Job: the rim that joins a rubber tyre to a small gearmotor on a classroom rover. Pupils push it on by hand, and it must stop at the right depth by itself.

Distances are along the shaft from the gearbox face. The shaft is 3 mm, 2.5 over its flat, and ends at 9.3. The wheel's middle plane is at 7. Around the shaft, the motor mount's nose fills a rectangle whose corners are 10.2 mm from the axis, out to 2.0. Two screw heads stand out to 3.2. Neither may be touched.

The tyre is 43 mm across and 19 wide. Its two beads have a free bore of 25 mm and sit between 6.6 and 7.9 mm either side of the middle plane. Between them it's hollow out to a radius of 17.5.

The wheel carries 3 N, and the motor stalls at 0.085 N m. Two per rover makes 10,000 a year.

The motor mount reaches into the wheel, so the rim is hollow: a 21.8 mm bore on both sides of a 1.6 mm web clears the nose by 0.7. Injection-moulded ABS suits this shape, parted at the web.

The boss takes 5.5 mm of shaft. Its blind floor stops on the shaft's end, which leaves 0.6 mm to the screw heads, and a 2 mm eye shows that the shaft is home. One flat takes the torque, and five hexagon flats, 2.9 mm across, grip the round side.

At stall, half the flat carries 85 / 0.75 = 113 N. Behind the lead-in that acts on about 1.1 x 5 mm, or 21 MPa on average and twice that at the flat's edge. That is about what ABS bears, so repeated stalls must be tested.

The tyre's beads sit on 26 mm seats, stretched by 4 %. A 28 mm ridge, 13 mm wide, stands between them and keeps them from wandering. Six low ribs stiffen the web. The outer edge has twelve notches.

CAD program (build123d, mm):

```python
"""Hub. About the wheel's middle plane, +z outward."""

import math
from build123d import *

GRIP = 0.1  # interference of a round face between moulded flats, which give along their lines of contact
DRAFT = 0.6
LEAD_IN = 0.4
WHEEL_Y = 54.5
HUB_W, HUB_SEAT_R, HUB_BORE_R, HUB_WEB = 17.6, 13, 10.9, 1.6
HUB_RIDGE_R, HUB_RIDGE_W = 14, 13
HUB_TEETH, HUB_GAP_W, HUB_GAP_DEPTH = 12, 2.6, 5.2
HUB_BOSS_D, HUB_BOSS_IN, HUB_TOOTH_R = 7, 3.2, 0.5
HUB_FLOOR, HUB_EYE_D = 1, 2  # the floor stops on the shaft's end, which shows through the eye
HUB_SPOKES, HUB_SPOKE_W, HUB_SPOKE_H = 6, 1.2, 1.2
MOTOR_Y = 47.5  # the gearbox's front
SHAFT_D = 3
SHAFT_FLAT = 2.5
SHAFT_L = 9.3
SHAFT_END = MOTOR_Y + SHAFT_L - WHEEL_Y  # beyond the wheel's middle
BASE = (Align.CENTER, Align.CENTER, Align.MIN)
HANG = (Align.CENTER, Align.CENTER, Align.MAX)
SLOPE = math.tan(math.radians(DRAFT))


def shaft_hole():
    """For the N20 gearmotor's D shaft: one wide flat takes the torque, and five flats of a hexagon grip the round."""
    with BuildSketch() as section:
        RegularPolygon((SHAFT_D - GRIP) / 2, 6, major_radius=False)
        with Locations((0, SHAFT_FLAT - SHAFT_D / 2)):
            Rectangle(2 * SHAFT_D, SHAFT_D, align=(Align.CENTER, Align.MIN), mode=Mode.SUBTRACT)
    return section.sketch


def tooth_gap():
    """The gap between two of the hub's teeth, from z = 0 down; it rounds their tips."""
    with BuildPart() as gap:
        with BuildSketch(Plane.YZ) as section:
            Trapezoid(HUB_GAP_W, HUB_GAP_DEPTH, 88, rotation=180, align=(Align.CENTER, Align.MIN))
            Rectangle(HUB_GAP_W + 3 * HUB_TOOTH_R, 1, align=(Align.CENTER, Align.MIN))
            fillet(section.vertices().group_by(Axis.Y)[1].sort_by(Axis.X)[1:-1], HUB_TOOTH_R)
        extrude(amount=3, both=True)
    return gap.part


def hub_socket():
    """The shaft's blind seat, which grips all along for all its draft, and the eye in its floor."""
    with BuildPart() as socket:
        extrude(shaft_hole(), amount=SHAFT_END, taper=DRAFT)
        extrude(shaft_hole(), amount=-HUB_BOSS_IN, taper=-DRAFT)
        with Locations((0, 0, SHAFT_END)):
            Cylinder(HUB_EYE_D / 2, HUB_FLOOR, align=BASE)
        with Locations((0, 0, -HUB_BOSS_IN)):
            Cone(SHAFT_D / 2 + LEAD_IN, SHAFT_D / 2 - 0.7, LEAD_IN + 0.7, align=BASE)
    return socket.part


half, ridge, web = HUB_W / 2, HUB_RIDGE_W / 2, HUB_WEB / 2
boss = HUB_BOSS_D / 2
with BuildPart() as hub:
    with BuildSketch(Plane.XZ):
        Polygon((0, 0), (HUB_RIDGE_R, 0), (HUB_RIDGE_R - ridge * SLOPE, ridge), (HUB_SEAT_R, ridge), (HUB_SEAT_R, half - 0.6),
                (HUB_SEAT_R - 0.6, half), (HUB_BORE_R + 0.6, half), (HUB_BORE_R + half * SLOPE, half - 0.5), (HUB_BORE_R, web), (0, web), align=None)
    revolve(axis=Axis.Z)
    mirror(about=Plane.XY)
    Cone(boss, boss - (SHAFT_END + HUB_FLOOR) * SLOPE, SHAFT_END + HUB_FLOOR, align=BASE)
    Cone(boss - HUB_BOSS_IN * SLOPE, boss, HUB_BOSS_IN, align=HANG)
    with PolarLocations((HUB_BORE_R + boss) / 2, HUB_SPOKES):
        Box(HUB_BORE_R - boss + 1, HUB_SPOKE_W, web + HUB_SPOKE_H, align=BASE)
    with Locations((0, 0, half)), PolarLocations(HUB_SEAT_R, HUB_TEETH):
        add(tooth_gap(), mode=Mode.SUBTRACT)
    add(hub_socket(), mode=Mode.SUBTRACT)

result = hub.part
```
